Two sealed ball bearings, 12 × 28 × 8, carry a short gear shaft in a robot's wrist. Their outer rings stand against the two ends of a land in the housing. If the inner rings were pushed together, the balls would be preloaded and run hot; this part prevents that.

- Land between the outer rings: 29.9 mm long, with a 24 mm bore.
- End play wanted in the finished pair: 0.1 mm.
- Shaft: 12 mm, ground, with one bearing seat up to 12.01 mm.
- Inner rings: about 17 mm outside. The seals beside them must not be touched.
- Axial force from the bevel gear: up to 200 N.
- Each robot has two such shafts, so 600 are needed a year.

The length does the work: 29.9 mm of land plus 0.1 mm of play makes 30.0 mm. With the inner rings held that far apart, the outer rings can't be squeezed against their land.

The rest follows from what it must not touch. At 17 mm outside it matches the inner rings, stays off the seals and clears the housing's bore by 3.5 mm all round. The 12.2 mm bore slides over the ground shaft and its slightly larger bearing seat.

It turns with both rings and carries only the bevel's thrust, 200 N on 110 mm², or about 2 MPa. Plain C45, turned from bar and left soft, is ample. The outer corners are chamfered by 0.5 mm, and the end faces still bear on the rings out to 16 mm.

The model, in CadQuery:

```python
"""Bearing spacer."""

import cadquery as cq

LEAD = 0.5  # lead-in chamfer of seats and shafts

CROSS_BEARINGS = (30, 68)

spacer = (
    cq.Workplane("XY", origin=(0, 0, CROSS_BEARINGS[0] + 8))
    .circle(17 / 2)
    .extrude(CROSS_BEARINGS[1] - CROSS_BEARINGS[0] - 8)
    .edges("%CIRCLE")
    .chamfer(LEAD)
    .faces(">Z")
    .workplane()
    .hole(12.2)
)

result = spacer
```
